On a gear measuring machine the scanning head rides on an arm that slides in and out through a rubber wiper. Two of these parts, one from each side, make the smooth cover round head and arm. Distances run back from the rear face of the head's stylus plate.

- The head is 80 x 80 mm. The stylus plate, 82 wide, 84 high and 8 mm thick, sits in front of it and deflects 2.5 mm each way; it must never touch the cover.
- The arm has two ribs, 90 mm wide and 90 mm high, centred at 146 and 224 mm. Each has an M4 thread in both sides at mid-height. Their lower corners are bevelled by 5 mm; the upper ones are square.
- The wiper's opening is 93.4 mm wide and 95.4 mm high, and should be stretched by 0.3 mm a side. At mid-height it has a notch in each side, 10 mm high and reaching 3 mm out from the cover, for the heads of the M4 button screws, which are 7.6 mm across and 2.2 mm high.
- Over the 250 mm travel the wiper runs from 2 to 252.5 mm, and must stay on the cover.
- Inspection room, 20 °C; 80 pieces a year.

Each piece is a plain channel of 2 mm aluminium sheet, cut by laser, folded twice and powder coated. At 80 a year that needs no tooling. Its holes lie at mid-height, so the same piece turned half round serves the other side, and the two meet along the top and bottom with a 0.2 mm gap.

Closed, they measure 94 x 96 mm outside, which gives the wiper its 0.3 mm of stretch. Inside they are 90 x 92 mm. That leaves 4 mm round the stylus plate, more than its 2.5 mm of deflection. The arm's ribs need a small change: their square upper corners foul the 2 mm inside radius of the folds by 0.27 mm, and the sides can't lie flat on them. The arm's designer is therefore asked to chamfer the ribs' upper corners by 2 mm, which clears the folds by 1 mm. The cover keeps its size and radius, since the wiper fits them.

The length follows from the travel. The cover starts 4 mm ahead of the plate's rear face and is 270 mm long, so at the two ends of the 250 mm stroke the wiper still has 6 mm of sleeve on one side and 13.5 mm on the other. A cover 20 mm shorter would slip out at one end, and the lip would catch on its edge on the way back.

The part in CadQuery (millimetres):

```python
"""Head sleeve."""

import cadquery as cq

SHEET = 2
ARM_RIBS = (0, 78)
ARM_RIB_T = 12
HEAD_X = 455
HEAD_L = 140
SLEEVE_X, SLEEVE_W, SLEEVE_H, SLEEVE_L = 451, 94, 96, 270
CLEARANCE = {3: 3.4, 4: 4.5, 5: 5.5, 6: 6.6, 8: 9, 10: 11, 12: 13.5, 16: 17.5}


def make_head_sleeve():
    """One side of the white sleeve round the head.

    Z runs back from its front edge, which lies 4 mm ahead of the stylus plate's rear face; y points up.
    """
    x, y = SLEEVE_W / 2, SLEEVE_H / 2
    bend_x, bend_y = x - 2 * SHEET, y - 2 * SHEET
    sleeve = (
        cq.Workplane("XY")
        .moveTo(0.1, -y)
        .lineTo(bend_x, -y)
        .tangentArcPoint((x, -bend_y), relative=False)
        .lineTo(x, bend_y)
        .tangentArcPoint((bend_x, y), relative=False)
        .lineTo(0.1, y)
        .lineTo(0.1, y - SHEET)
        .lineTo(bend_x, y - SHEET)
        .tangentArcPoint((x - SHEET, bend_y), relative=False)
        .lineTo(x - SHEET, -bend_y)
        .tangentArcPoint((bend_x, SHEET - y), relative=False)
        .lineTo(0.1, SHEET - y)
        .close()
        .extrude(SLEEVE_L)
    )
    screw_holes = (
        cq.Workplane("YZ", origin=(x - SHEET, 0, HEAD_X + HEAD_L - SLEEVE_X))
        .pushPoints([(0, rib + ARM_RIB_T / 2) for rib in ARM_RIBS])
        .circle(CLEARANCE[4] / 2)
        .extrude(SHEET)
    )
    return sleeve.cut(screw_holes)


result = make_head_sleeve()
```
